- Base of a surge protection set that hangs on three live busbars and carries a deck of devices.
- Datum: x from the feed end, y from the middle, z forward from the bars' front faces.
- Bars: 12 to 30 mm wide, 10 thick, 60 pitch, upper edges at x 34.5, 94.5, 154.5. Back plate: z −40.
- Contacts: 10 wide, from 9 before those edges to 21 past them, at y −14.5, −3, 8.5; heels rest at z 2.8.
- Leads: AWG 8, one from each contact's feed-side end, through the tub to the deck's holes at (6.5, −17), (6.5, −1), (6.5, 15).
- Spacers for 5 mm bars: legs 11.6 deep, 13.6 across.
- Latch: trunnions 3 × 5.8 at (28, 21.75, −2.7); its spring's fixed end at (15, 21.75, 5.2).
- Deck: 200 × 54, at z 17.3; 2.9 mm screws at (40, 5.9), (64, −10), (78, 5.9), (161, −5); barbs at x 8.5, 124.5, 176.7.
- Loads: 29 N per contact; 100 N along x; 100 N forward, possibly on one bar.
- V-0; 20,000 a year.

The body must pass between the bars, slide onto them and hold against a forward pull. At 20,000 a year, one injection moulding in flame-retardant, glass-filled polyamide gives the tub, hooks and legs together.

- **Hooks:** with the barrier ribs beside them they are up to 25.8 mm long, so they pass the narrowest gap, 60 − 30 = 30 mm. The last 4.1 mm of each jaw slopes by 1 mm and leads the bar in.
- **Strength:** 129 N at the end of the 4.4 mm flat gives 568 Nmm. Two jaw walls of 1.9 × 11.7 mm alone bear that at about 7 MPa.
- **Windows:** the floor is open over each jaw. The contact reaches the bar there, and the mould core forms the jaw from above without a slide.
- **Hook posts:** they are hollow, with walls mostly 2.2 to 2.4 mm thick, because solid ones would sink.
- **Latch cradle:** it opens forward, so the latch drops in before the deck closes it.
- **Legs:** they end 32.2 mm behind the bar faces, 7.8 mm short of the back plate.

The model, in build123d:

```python
"""Adapter body. Here z runs forward from the legs' ends; the bars' front faces lie at z 32.2."""

from build123d import *

DRAFT = 0.5
LENGTH, WIDTH, WALL = 200, 54, 2
BAR_Z = 32.5
FLOOR_Z = 35
RIM_Z = 49.5
BAR_PITCH = 60
BAR_THICK = 10
HOOKS = [(34.5 + BAR_PITCH * i, -14.5 + 11.5 * i) for i in range(3)]  # end of each slot, middle of each hook
BAR_TOP = BAR_Z - 0.3  # of a bar that lies on the jaws
HOOK_HALF, JAW_REACH, JAW_FLAT, JAW_LEAD, JAW_Z, JAW_FLOOR = 10, 8.5, 4.4, 1, BAR_TOP - BAR_THICK, 10.5
BARRIERS = [x - 16.8 for x, _ in HOOKS[1:]]
FLUTE_PITCH = 5.8
DECK_SNAPS = (8.5, 124.5, 176.7)
DECK_SCREWS = [(40, 5.9), (64, -10), (78, 5.9), (161, -5)]
LATCH_X = 28
LATCH_Y = 21.75
LATCH_Z = 29.5
LATCH_SEAT = (-2, 7.9)
SPRINGS = {"Bar spring": (1.1, 7, 13, 31.5, 26.8), "Latch spring": (0.7, 4.5, 7, 12.5, 11), "Main spring": (0.7, 4.5, 5.5, 10.6, 9.3),
           "Trip spring": (0.2, 3, 14, 12.5, 7.4), "Armature spring": (0.25, 2.4, 10, 11, 8.5), "Clip spring": (0.5, 3, 8, 10.3, 9),
           "Feeler spring": (0.4, 3.4, 4, 7.1, 4.7), "Flag spring": (0.4, 3, 12, 13.6, 7.6)}
X, Y, Z = Plane.YZ, Plane.XZ, Plane.XY  # sketch planes, by the axis that they are square to
LATCH_AT = (LATCH_X + LATCH_SEAT[0], LATCH_Y, LATCH_Z + LATCH_SEAT[1])
LATCH_POST = LATCH_AT[0] - SPRINGS["Latch spring"][4]


def poly(*corners):
    """A closed outline; a corner's third number is its radius."""
    with BuildSketch() as sketch:
        Polygon(*[c[:2] for c in corners], align=None)
        for x, y, radius in (c for c in corners if len(c) == 3):
            fillet(sketch.vertices().sort_by_distance((x, y, 0))[0], radius)
    return sketch.face()


def across_y(side):
    return [(x, -y, *rest) for x, y, *rest in side[::-1]]


def rect(x0, x1, y0, y1, *radius):
    return poly(*[(x, y, *radius) for x, y in ((x0, y0), (x1, y0), (x1, y1), (x0, y1))])


def disc(at, d):
    with BuildSketch() as sketch, Locations(at):
        Circle(d / 2)
    return sketch.face()


def prism(plane, sketch, start, end, taper=DRAFT):
    """A sketch extruded between two places on the plane's axis; it narrows toward the end."""
    axis = Vector(*map(abs, plane.z_dir))
    with BuildPart() as feature:
        extrude(Pos(axis * start) * plane.location * sketch, end - start, dir=axis)
        if taper and abs(end - start) > 3:
            walls = [face for face in feature.faces() if abs(face.normal_at().dot(axis)) < 0.5]
            draft(walls, Plane(axis * start, z_dir=axis * (end - start)), taper)
    return feature.part


def pad(plane, sketches, start, end, taper=DRAFT, both=False, mode=Mode.ADD):
    """Extrudes sketches onto the piece in hand; both: mirrored to the other side too."""
    solids = [prism(plane, s, start, end, taper) for s in (sketches if isinstance(sketches, list) else [sketches])]
    add(solids + [s.mirror(Y) for s in solids if both], mode=mode)


def cut(*feature, **words):
    pad(*feature, **words, mode=Mode.SUBTRACT)


def adapter_room():
    """The tub, the hollow hook posts and the contact windows over the jaws"""
    with BuildPart() as room:
        pad(Z, rect(2.3, LENGTH - 2.8, WALL - WIDTH / 2, WIDTH / 2 - WALL, 1), RIM_Z, FLOOR_Z)
        pad(Z, rect(-1, 3, LATCH_Y - 1.6, LATCH_Y + 1.6), RIM_Z, 36)  # its sill stops the latch's tail
        pad(Z, rect(LATCH_X - 5, 73, LATCH_Y - 1.5, LATCH_Y + 1.5), FLOOR_Z, LATCH_Z - 4)
        pad(Z, rect(LATCH_POST, LATCH_X - 3, LATCH_Y - 2.4, LATCH_Y + 2.4), FLOOR_Z, FLOOR_Z - 1.3)  # its spring dips here
        pad(Y, Pos(LATCH_X, LATCH_Z) * poly((-1.6, -1.6, 1.5), (1.6, -1.6, 1.5), (1.7, 6), (-1.7, 6)), LATCH_Y - 3.1, LATCH_Y + 3.1, 0)  # its cradle
        pad(Z, rect(-1, 3, -24, -22.8), RIM_Z, FLOOR_Z + 1)  # lets the side wall spring over the deck's first barb
        for x, y in HOOKS:
            pad(Z, rect(x - 12.6, x - 2.4, y - 7.8, y + 7.8, 1), FLOOR_Z, 8.7)
            pad(Z, rect(x - 9, x - 2.8, y - 5, y + 5), 8.7, 5.5)
            pad(Z, rect(x - 0.1, x + 16.5, y - HOOK_HALF - 0.2, y + HOOK_HALF + 0.2), FLOOR_Z, JAW_Z)
            side = [(0.1, 8), (5.5, 8), (5.5, 7.1), (9, 7.4)]
            pad(Z, Pos(x, y) * poly(*side, *across_y(side)), JAW_Z, JAW_FLOOR)
            pad(Z, rect(x + 1.6, x + 6, y - 5.5, y + 5.5), JAW_FLOOR, 5.5)
            pad(Y, Pos(x, JAW_Z) * jaw_ramp(), y - HOOK_HALF, y + HOOK_HALF, 0)
    return room.part


def jaw_ramp():
    """It wedges the bar up against its contact."""
    return poly((JAW_FLAT, 0), (JAW_REACH, -JAW_LEAD), (JAW_REACH, 0))


def spigot_window():
    return prism(Z, rect(LATCH_POST, LATCH_POST + 2, LATCH_Y - 1, LATCH_Y + 1), BAR_Z, LATCH_AT[2] - 1, 0)


side = WIDTH / 2
with BuildPart() as body:
    barriers = [p for x in BARRIERS for p in ((x, BAR_Z), (x + 0.1, 25.5, 1), (x + 2.3, 25.5, 1), (x + 2.4, BAR_Z))]
    pad(Y, poly((0, RIM_Z), (0.5, 0), (2.5, 0), (2.8, BAR_Z), *barriers, (LENGTH - 4, BAR_Z, 3), (LENGTH - 3.6, 0),
                (LENGTH - 0.5, 0), (LENGTH, RIM_Z)), -side, side, 0)
    cut(Z, rect(LENGTH - 8, LENGTH - 2.5, WALL - side, side - WALL), 0, BAR_Z)
    pad(X, poly((side, BAR_Z), (side - WALL, BAR_Z), (side - 1.8, 11.5), (side, 11.5)), 2, 19, 0, both=True)  # skirts
    for x, y in HOOKS:
        pad(Z, rect(x - 15, x + JAW_REACH, y - HOOK_HALF, y + HOOK_HALF, 0.8), BAR_Z, 6.5)
        pad(Y, poly((x - 13, 6.5), (x - 10, 3, 1), (x + 6, 3, 1), (x + 9, 6.5, 1), (x + 8.8, JAW_FLOOR), (x, JAW_FLOOR)), y - 7.2, y + 7.2, 0)  # skid
        cut(Z, rect(x - 1.3, x + 0.6, y - 2.2, y + 2.2), 3, JAW_FLOOR + 1.7)  # for the spacer's toe
    pad(Z, rect(LATCH_X - 4.5, LATCH_X + 5, LATCH_Y - 4.3, LATCH_Y + 4.3), BAR_Z, LATCH_Z - 4)  # lugs for the latch
    add([adapter_room(), spigot_window()], mode=Mode.SUBTRACT)
    # Walls between the leads, screw bosses, seats for the contacts and for the latch's spring
    pad(Z, [rect(19, x + 26, y + 10.3, y + 11.4) for x, y in HOOKS[:2]], FLOOR_Z, RIM_Z)
    pad(Z, [rect(2, 25, LATCH_Y - 3.8, LATCH_Y - 2.5), rect(44, 75, LATCH_Y - 3, LATCH_Y - 1.7)], FLOOR_Z, RIM_Z)
    pad(Z, [disc(at, 6.2) for at in DECK_SCREWS], FLOOR_Z, RIM_Z)
    cut(Z, [disc(at, 2.4) for at in DECK_SCREWS], RIM_Z, FLOOR_Z + 2)
    pad(Z, [rect(x, x + 2, 14.3, 19.5) for x in (55, 104)], FLOOR_Z, 44)  # keep the longest lead by its wall
    for x, y in HOOKS:
        pad(Z, [rect(x - 2.3, x - 0.2, y - 7, y + 7), rect(x + 17.5, x + 23, y - 7, y + 7)], FLOOR_Z, 41)
        cut(Z, rect(x - 3, x + 1, y - 5.2, y + 5.2), 41, 37.3)
        cut(Z, rect(x + 17, x + 21.2, y - 5.2, y + 5.2), 41, FLOOR_Z)
    pad(Z, rect(LATCH_POST - 2, LATCH_POST, LATCH_Y - 3, LATCH_Y + 3.5), FLOOR_Z, LATCH_AT[2] + 1.9)
    pad(X, Pos(LATCH_AT[1:]) * rect(-0.8, 0.8, -1, 1), LATCH_POST - 1, LATCH_POST + 1.8)
    # Sides: fluted band, snap windows, slots and holes that take a side module
    cut(Y, [rect(0.7 + FLUTE_PITCH * i, 4.7 + FLUTE_PITCH * i, 44.3, RIM_Z) for i in range(34)], side, side - 0.6, both=True)
    cut(Y, [rect(x - 1.8, x + 1.8, 46.6, 48.2) for x in DECK_SNAPS], side, side - 2.5, both=True)
    cut(Y, [rect(x, x + 3, BAR_Z, 42.5) for x in (81.5, 182.7)], side, side - 1.2, both=True)
    cut(Y, rect(181, 187.7, BAR_Z, 34), side, side - 5, 0, both=True)
    for d, deep in ((5, 0.7), (2.4, 2.5)):
        cut(Y, [disc((x, 40), d) for x in (75.4, 192.7)], side, side - deep, both=True)
    # End leg: notch and two flutes
    cut(X, poly((-4, 0), (4, 0), (3.6, 3.7, 0.8), (-3.6, 3.7, 0.8)), LENGTH, LENGTH - 3)
    cut(Z, rect(LENGTH - 1.1, LENGTH + 2, 6.5, 11), 0, RIM_Z - 1, both=True)

result = body.part
```
